When our robot is craned, its two rear slings must hang outside the spring cans on its flanks. The turret has no metal there, so a bracket has to carry each rear eye bolt. One design should serve both flanks; 300 a year.

Datum: the middle of a milled vertical pad on the turret, 156 long and 67 high, with its upper rear corner cut off 26 along and 38 down. x points out of the pad, y backward, z up. The M24 eye bolt stands upright at x 119, y 273, with a collar 50 mm across and a 36 mm thread. The sling pulls straight up with 12 kN. The pad can take three M16 threads on the line z = 0, within 30 mm of the datum, and two 20 mm dowels on that line 110 mm apart, each 25 mm deep.

The bracket stays on the robot for life, indoors, painted.

The pull is 273 mm behind the pad's middle, so it twists the joint by 12 × 0.273 = 3.3 kN m. The two dowels take that as a couple of 30 kN; with half the pull added, one bears 36 kN. The three M16 screws clamp the face and resist the outward tilt.

I flame-cut the bracket from 60 mm S355 plate lying flat. That gives the eye bolt a full thread and needs no weld in a lifting part. Both faces are alike, so it fits the other flank turned over.

The foot is 52 mm thick, with the screw heads sunk 2 mm to a milled seat. An arm about 60 mm wide runs from it to the eye, where it ends in a 36 mm radius round the thread. At the arm's root 12 kN × 0.22 m on a 60 by 60 section gives about 73 MPa. A 30 mm hollow blends arm and foot.

The joint face is milled on edge; dowel holes are reamed in a jig.

The model, in OpenSCAD:

```openscad
// Lifting bracket. Turned over, it fits the left flank. x and y run from the brief's datum; z = 0 is the plate's underside, 30 below it.

$fn = 96;
eps = 0.01;

STOCK = 3;  // left on the flame-cut joint face for milling
CLEARANCE = 17.5;  // M16
HEAD = 24;  // ISO 4762, M16

CHEEK_X = 236;
EYE_THREAD = 24;
REAR_EYE = [355, 160];
BRACKET_T = 60;
BRACKET_TIP = 36;
BRACKET_Y = -113;
BRACKET_FOOT = [146, 52];  // the foot: long, thick
BRACKET_BOLTS = [-27, 0, 27];
BRACKET_GRIP = 50;
BRACKET_DOWEL = [20, 50];  // diameter, length
BRACKET_DOWELS = [55, -55];
BRACKET_EYE = [REAR_EYE.x - CHEEK_X, REAR_EYE.y - BRACKET_Y];

// Direction of the tangent from circle a to circle b.
function way(a, b) =
    atan2(b.y - a.y, b.x - a.x) + asin((a.z - b.z) / norm([b.x - a.x, b.y - a.y]));

// An outline drawn tight round circles [u, v, radius], anticlockwise; a negative radius is a hollow.
function belt(circles) =
    let (n = len(circles))
    [for (i = [0 : n - 1])
        let (
            c = circles[i],
            start = way(circles[(i + n - 1) % n], c),
            end = way(c, circles[(i + 1) % n]),
            turn = (end - start + 720) % 360 - (c.z < 0 ? 360 : 0),
            steps = ceil($fn * abs(turn) / 360)
        )
        for (k = [0 : steps])
            let (a = start - 90 + turn * k / steps)
            [c.x, c.y] + c.z * [cos(a), sin(a)]
    ];

// From the middle of the joint face: x outward, y backward.
module bracket_outline() {
    length = BRACKET_FOOT[0];
    thick = BRACKET_FOOT[1];
    corner = 4;
    hollow = 30;
    end = length / 2 - corner;

    intersection() {
        polygon(belt([
            [-STOCK - corner, -end, corner],
            [thick - corner, -end, corner],
            [thick + hollow, end - 25, -hollow],
            [BRACKET_EYE.x, BRACKET_EYE.y, BRACKET_TIP],
            [-STOCK - corner, end - 12, corner]
        ]));
        translate([0, -500])  // the joint face
            square(1000);
    }
}

// Holes square to the joint face: x along the foot, z out into the bracket.
module joint_holes() {
    translate([0, 0, BRACKET_T / 2])
        rotate([90, 0, 90]) {
            for (y = BRACKET_BOLTS) {
                translate([y, 0, -eps])
                    cylinder(d = CLEARANCE, h = BRACKET_GRIP + 2 * eps);
                translate([y, 0, BRACKET_GRIP])
                    cylinder(d = HEAD + 2, h = BRACKET_FOOT[1] - BRACKET_GRIP + eps);
            }
            for (y = BRACKET_DOWELS)
                translate([y, 0, -eps])
                    cylinder(d = BRACKET_DOWEL[0], h = BRACKET_DOWEL[1] / 2 + eps);
        }
}

difference() {
    linear_extrude(BRACKET_T)
        bracket_outline();
    joint_holes();
    translate([BRACKET_EYE.x, BRACKET_EYE.y, -eps])
        cylinder(d = EYE_THREAD, h = BRACKET_T + 2 * eps);
}
```
